Under each motor of a drone, two pairs of nylon clamp halves grip the arm tube. They are squeezed from above by the motor's plate and from below by this part.
- Datum: the rotor axis. The lower halves are centred 25 mm either way along the arm. Each is 5.6 mm long and 32 mm wide, with a flat underside.
- Four M3 screws pass through, 25 mm along and 13 mm across from the datum. Their locknuts, 5.5 mm over flats, tighten against this part.
- Thrust of 25 N reaches it through the four screws, pulling it up against the clamps.
- Every gram sits at the arm's tip, so it should weigh little.
- Outdoor use; 6,000 pieces a year.

The clamps lie directly above the nuts, so this plate is mostly pressed and hardly bent: 25 N over four screws is about 6 N each, on top of the tightening. Thin sheet is enough. I take 1.5 mm phenolic laminate, which is light and doesn't corrode, and rout it to shape.

It is 32 mm wide to match the clamps. Straight sides run 28 mm each way, and the ends bow out by 2 mm more, 60 mm in all, so both clamps are covered and the screw holes have material all round. The four holes are 3.2 mm.

Between the clamps the plate only ties the two ends together, so I open it up there with a 7 mm hole in the middle, an 11 mm hole on each side and a 29 x 3 mm slot along each edge. That takes out about a fifth of the area and stays clear of the clamps' seats.

CAD program (OpenSCAD, mm):

```openscad
// Mount floor.

$fn = 96;

CLEAR_M3 = 3.2;
SLOT_W = 3;
WINDOW_R = 1.5;
CLAMP_X = 25;
CLAMP_Y = 13;
CLAMP_W = 32;
MOUNT_T = 1.5;
MOUNT_HEEL = 28;
FLOOR_HOLES = [[-13.5, 11], [0, 7], [13.5, 11]];  // x, diameter
FLOOR_SLOT = [29, 12];  // overall length, distance from the middle
FLOOR_BOW = 2;
SIDES = [-1, 1];
eps = 0.01;

// A mount plate's strip, with bowed ends.
module bowed_strip(heel, bow) {
    half = CLAMP_W / 2;
    bow_r = (half * half + bow * bow) / (2 * bow);
    difference() {
        offset(r = WINDOW_R) offset(delta = -WINDOW_R)
            intersection() {
                square([2 * bow_r, CLAMP_W], center = true);
                translate([heel + bow - bow_r, 0]) circle(bow_r, $fn = 360);
                translate([bow_r - heel - bow, 0]) circle(bow_r, $fn = 360);
            }
        for (a = SIDES, b = SIDES)
            translate([a * CLAMP_X, b * CLAMP_Y]) circle(d = CLEAR_M3);
    }
}

module slot(overall, width) {
    hull()
        for (s = SIDES)
            translate([s * (overall - width) / 2, 0]) circle(d = width);
}

difference() {
    linear_extrude(MOUNT_T) bowed_strip(MOUNT_HEEL, FLOOR_BOW);
    translate([0, 0, -eps]) linear_extrude(MOUNT_T + 2 * eps) {
        for (hole = FLOOR_HOLES)
            translate([hole[0], 0]) circle(d = hole[1]);
        for (s = SIDES)
            translate([0, s * FLOOR_SLOT[1]]) slot(FLOOR_SLOT[0], SLOT_W);
    }
}
```
